Four bought rubber buffers catch a scanner's travelling bridge if it overruns. Each is bolted to a post at the end of the runway, and needs a plate between.

- Datum: the centre of the buffer, on the post's face. x runs across the post, z up.
- The post is a steel tube 100 mm wide with 4 mm walls. Its face reaches from z = -98 to 62.
- The buffer is 100 mm in diameter, on a 136 × 120 × 5 mm steel flange. Four M8 × 16 bolts pass through the flange at x = ±58, z = ±48.
- A worn buffer must come off from the front, without nuts behind.
- Worst push: 5 kN, square to the face.
- Damp and dusty; the post is painted after welding. Twenty a year.

The bolts sit at x = ±58, but the post ends at x = ±50. So the plate has to reach past the post and hold the threads itself.

It has the flange's outline, 136 × 120 mm, and is 10 mm thick. After the 5 mm flange, a 16 mm bolt fills the whole thread and comes out 1 mm behind, in free air beside the post.

The buffer's push spreads over its 100 mm disc, 0.64 N/mm². Between the post's walls the plate spans 92 mm, so it bends by 0.64 × 92²/8 = 677 N mm per mm of height. At 10 mm thick that is 41 N/mm².

S235 plate is cut by laser, then drilled and tapped in a jig and welded to the post. The threads are masked when it is painted.

The model, in CadQuery:

```python
"""Buffer plate, drawn lying flat: y here is the brief's z, and z runs from the post's face toward the buffer."""

import cadquery as cq

BUFFER_PLATE = (136, 120, 10)
BUFFER_BOLTS = (116, 96)

radius = 5
d = 8

result = (
    cq.Workplane("XY")
    .box(*BUFFER_PLATE, centered=(True, True, False))
    .edges("|Z")
    .fillet(radius)
    .faces(">Z")
    .workplane(origin=(0, 0, 0))
    .rarray(*BUFFER_BOLTS, 2, 2)
    .hole(d)
)
```
